- Job: grip a right arm across the elbow and carry sensors, vibrators and a 100 g electronics pack.
- Datum: elbow axis; x toward the hand, y toward the crook, z up. The arm is held bent 13°.
- Arm sections, as x: centre (y, z), radius in mm. −114: (−16, −13), 46. −60: (−8.5, −8.5), 44. 0: (0, 0), 45.5. 30: (10, 3.5), 43. 60: (23, 6), 39.5. 100: (40, 9), 38.
- The pack's loop panel is sewn on the outer side, up to 105 mm above the elbow. A sensor board reaches 78 mm below it.
- Stretch tape, 9 mm wide, is folded over both edges.
- A sensor strip slides along the lining on the outer side, so no ridge is allowed inside.
- Strokes reach 10 g; about 190 g hangs on the sleeve. The elbow bends to 145°.
- Sweat and hand rinsing. 20 a year, each to one arm.

The sleeve has to hold by its own stretch, bend freely and stay smooth inside. I use 3 mm nylon-faced neoprene and make the tube 1.5 mm tighter in radius than the arm. That is 3.4% stretch at the upper end and 4.1% at the lower, and its grip at 10 g (19 N) is to be tested.

It runs from x = −114 to 88.5. The upper end just takes in the loop panel and the edge tape, and the lower end leaves room for the tape beyond the sensor board.

Flat sheet will not follow a bent, tapering arm in one piece. Three panels are therefore cut, butted, flatlocked and steamed on a printed last. One outer panel covers about 166° of the girth, and two plain ones meet at a short cross seam in the crook, where the tube turns. Butted edges leave no lap, so the lining has no ridge. The ridges, 0.5 and 1.5 mm high, are outside, and the lining has hollows as deep under them.

The outer panel has an embossed face of staggered cells, 0.4 mm deep. It stops 9 mm from each edge so that the tape lies flat.

The part in build123d (millimetres):

```python
"""Sleeve."""

import math
from build123d import *

LAMINATE = 3  # nylon-faced neoprene
SLEEVE_TOP, SLEEVE_END = -114, 88.5
SLEEVE_ROWS = [  # x, middle in y and z, outer radius
    (-195, -27, -22, 48), (-114, -16, -13, 47.5), (-90, -12.5, -11, 46.5), (-60, -8.5, -8.5, 45.5), (-30, -4.5, -4.5, 46.5),
    (0, 0, 0, 47), (30, 10, 3.5, 44.5), (60, 23, 6, 41), (100, 40, 9, 39.5),
]
CELL_LONG, CELL_ROUND, CELL_DEEP, CELL_COUNT = 4.5, 6.4, 0.4, 26  # embossed face: mm, degrees, mm, cells in a row
CELL_SHOULDERS = (0.25, 0.75)  # of a cell's length
SEAM_AT, SEAM_WIDE, SEAM_HIGH = 61, 10, 0.5  # long seam: degrees, degrees, mm
UNDER_SEAM_AT = SEAM_AT - CELL_COUNT * CELL_ROUND
CROOK_SEAM_X, CROOK_SEAM_HIGH = -19.5, 1.5
BINDING = 9
STITCH_DEEP = 0.2


def row(x):
    """The sleeve's middle and radius at x, on a smooth curve through its rows."""
    k = max(0, min(len(SLEEVE_ROWS) - 2, sum(r[0] <= x for r in SLEEVE_ROWS) - 1))
    a, b, c, d = (SLEEVE_ROWS[min(max(i, 0), len(SLEEVE_ROWS) - 1)] for i in range(k - 1, k + 3))
    step = c[0] - b[0]
    t = (x - b[0]) / step
    bow = lambda i: (1 - t) * (c[i] - a[i]) / (c[0] - a[0]) - t * (d[i] - b[i]) / (d[0] - b[0])
    return [b[i] + t * t * (3 - 2 * t) * (c[i] - b[i]) + step * t * (1 - t) * bow(i) for i in (1, 2, 3)]


def skin(x, angle, lift=0):
    """The point that lies lift above the sleeve's outer face."""
    c, s = math.cos(math.radians(angle)), math.sin(math.radians(angle))
    y, z, r = row(x)
    dy, dz, dr = (q - p for p, q in zip(row(x - 0.5), row(x + 0.5)))
    r += lift * math.hypot(1, dr - dy * c + dz * s)
    return Vector(x, y - r * c, z + r * s)


def spaced(start, end, steps):
    return [start + (end - start) * k / steps for k in range(steps + 1)]


def sleeve_section(x, lift, cell_row=None, groove=False):
    """The outer panel with its row of cells, the long seam with its two rows of stitches, and the plain panel of the crook with its short seam."""
    free = SLEEVE_TOP + BINDING <= x <= SLEEVE_END - BINDING
    embossed = free and cell_row is not None
    steps = CELL_COUNT // 2 if cell_row is None else 2 * CELL_COUNT
    sunk = [embossed and 0 < j < steps and (groove or (j + cell_row) % 2 == 0) for j in range(steps + 1)]
    outer = [skin(x, a, lift - CELL_DEEP * low) for a, low in zip(spaced(UNDER_SEAM_AT, SEAM_AT, steps), sunk)]
    thread = SEAM_HIGH * free - STITCH_DEEP * (embossed and groove)
    seam = [skin(x, a, lift + high) for a, high in zip(spaced(SEAM_AT, SEAM_AT + SEAM_WIDE, 4), (0, thread, thread * 0.6, thread, 0))]
    ridge = CROOK_SEAM_HIGH * max(0, 1 - abs(x - CROOK_SEAM_X) / CELL_LONG)
    inner = [skin(x, a, lift + ridge * (0 < j < 12)) for j, a in enumerate(spaced(SEAM_AT + SEAM_WIDE, UNDER_SEAM_AT + 360, 12))]
    return Face(Wire([Edge.make_spline(line, parameters=list(range(len(line)))) for line in (outer, seam, inner)]))


def sleeve_sections(lift, past=0, shoulders=()):
    """A groove to each row of cells, and its shoulders; without shoulders the face, here the lining, has no cells but still follows the seams."""
    rows = round((SLEEVE_END - SLEEVE_TOP) / CELL_LONG) + past
    places = [(k, part) for k in range(-past, rows) for part in (0, *shoulders)] + [(rows, 0)]
    return [sleeve_section(SLEEVE_TOP + (k + part) * CELL_LONG, lift, k if shoulders else None, part == 0) for k, part in places]


with BuildPart() as sleeve:
    loft(sleeve_sections(0, shoulders=CELL_SHOULDERS), ruled=True, clean=False)
    loft(sleeve_sections(-LAMINATE, past=1), ruled=True, clean=False, mode=Mode.SUBTRACT)

result = sleeve.part
```
